High in the dry rear of a dispenser, a circuit board and a motor driver need a carrier that stands on the frame. In x from mid-width and z from the bench, the frame plate ends at z = 300 and has M4 threads at x = −135, −45, 65 and 135, z = 289; the housing's sides are at x = ±173.5. The driver, 118 x 75.5 mm, 230 g and 6 W, takes M4 at x = −138 and −26, z = 338, while the board, 130 x 80 mm, stands on M3 standoffs at x = 22 and 142, z = 303 and 373. Both are screwed on from the rear, and the number is 200 a year.

The only fixing is a row of screws at z = 289, while the loads sit up to 84 mm higher. A flat sheet held along its lower edge would sway, so both ends are folded to the rear as upright flanges, 14 mm deep.

One laser-cut blank of 1.5 mm aluminium 5052 is enough for less than half a kilogram. It folds without cracking, helps to spread the driver's 6 W, and needs no coating in a dry place.

The panel is 320 mm wide, which leaves 13.5 mm to the housing on each side, and runs from z = 280 to 385 to cover the frame screws and the board's upper standoffs. Nuts for the driver and standoffs for the board are pressed into the sheet, so everything is fastened from the rear and nobody has to reach behind the panel.

CAD program (build123d, mm):

```python
"""Electronics panel."""

from build123d import *

UP = (0, 0, 1)
FRONT = (0, -1, 0)
BELOW = (Align.CENTER, Align.CENTER, Align.MAX)
SIDES = (-1, 1)
CLEAR = {2.5: 2.9, 3: 3.4, 4: 4.5, 5: 5.5}
CLINCH_HOLE = {2.5: 4.2, 3: 4.2, 4: 5.4, 5: 6.4}  # self-clinching nuts and standoffs
SHEET = 1.5
BEND_R = 1.5
UPRIGHT_T = 8
DATUM_Y = SHEET + UPRIGHT_T  # the frame plate's rear face, on which the panel lies; y runs to the rear from the front of the 1.5 mm wall before that plate
PANEL_X, PANEL_Z, PANEL_FLANGE = 160, (280, 385), 14
PANEL_SCREWS = [(x, 289) for x in (-135, -45, 65, 135)]
BOARD_AT = (82, 338)
BOARD_HOLES = [(sx * 60, sy * 35) for sx in SIDES for sy in SIDES]
DRIVER_AT = (-82, 338)
DRIVER_HOLES = 112
DRIVER_SCREWS = [(DRIVER_AT[0] + s * DRIVER_HOLES / 2, DRIVER_AT[1]) for s in SIDES]
BOARD_POSTS = [(BOARD_AT[0] - x, BOARD_AT[1] + y) for x, y in BOARD_HOLES]


def at(point, way=UP, across=None):
    """A place whose z points that way."""
    return Plane(point, x_dir=across, z_dir=way).location


def places(way, level, points):
    """Places on the face that looks that way at that level; a point gives the two other coordinates in order."""
    axis = [abs(v) for v in way].index(1)
    return [at((*p[:axis], level, *p[axis:]), way) for p in points]


def on(way, level, points):
    return Locations(*places(way, level, points))


def bore(d, depth):
    Cylinder(d / 2, depth, align=BELOW, mode=Mode.SUBTRACT)


def outline(points):
    """A polygon; a third number rounds that corner."""
    with BuildSketch() as sketch:
        Polygon(*[p[:2] for p in points], align=None)
        for p in points:
            if len(p) > 2 and p[2]:
                fillet(sketch.vertices().sort_by_distance((*p[:2], 0))[0], p[2])
    return sketch.sketch


def bent(path, thickness=SHEET):
    """The section of a bent sheet that lies to the left of the path; a third number is the bend's inside radius."""
    ways = [(Vector(b[:2]) - Vector(a[:2])).normalized() for a, b in zip(path, path[1:])]
    lefts = [Vector(-w.Y, w.X) for w in ways]
    near, far = [], []
    for p, a, b in zip(path, lefts[:1] + lefts, lefts + lefts[-1:]):
        q = Vector(p[:2]) + (a + b) * (thickness / (1 + a.dot(b)))
        radii = (0, 0) if len(p) == 2 else (p[2] + thickness, p[2]) if a.cross(b).Z > 0 else (p[2], p[2] + thickness)
        near.append((*p[:2], radii[0]))
        far.append((q.X, q.Y, radii[1]))
    return outline(near + far[::-1])


with BuildPart() as panel:
    path = [(-PANEL_X, DATUM_Y + PANEL_FLANGE), (-PANEL_X, DATUM_Y, BEND_R), (PANEL_X, DATUM_Y, BEND_R), (PANEL_X, DATUM_Y + PANEL_FLANGE)]
    extrude(Pos(0, 0, PANEL_Z[0]) * bent(path), amount=PANEL_Z[1] - PANEL_Z[0])
    for d, points in ((CLEAR[4], PANEL_SCREWS), (CLINCH_HOLE[4], DRIVER_SCREWS), (CLINCH_HOLE[3], BOARD_POSTS)):
        with on(FRONT, DATUM_Y, points):
            bore(d, SHEET)

result = panel.part
```
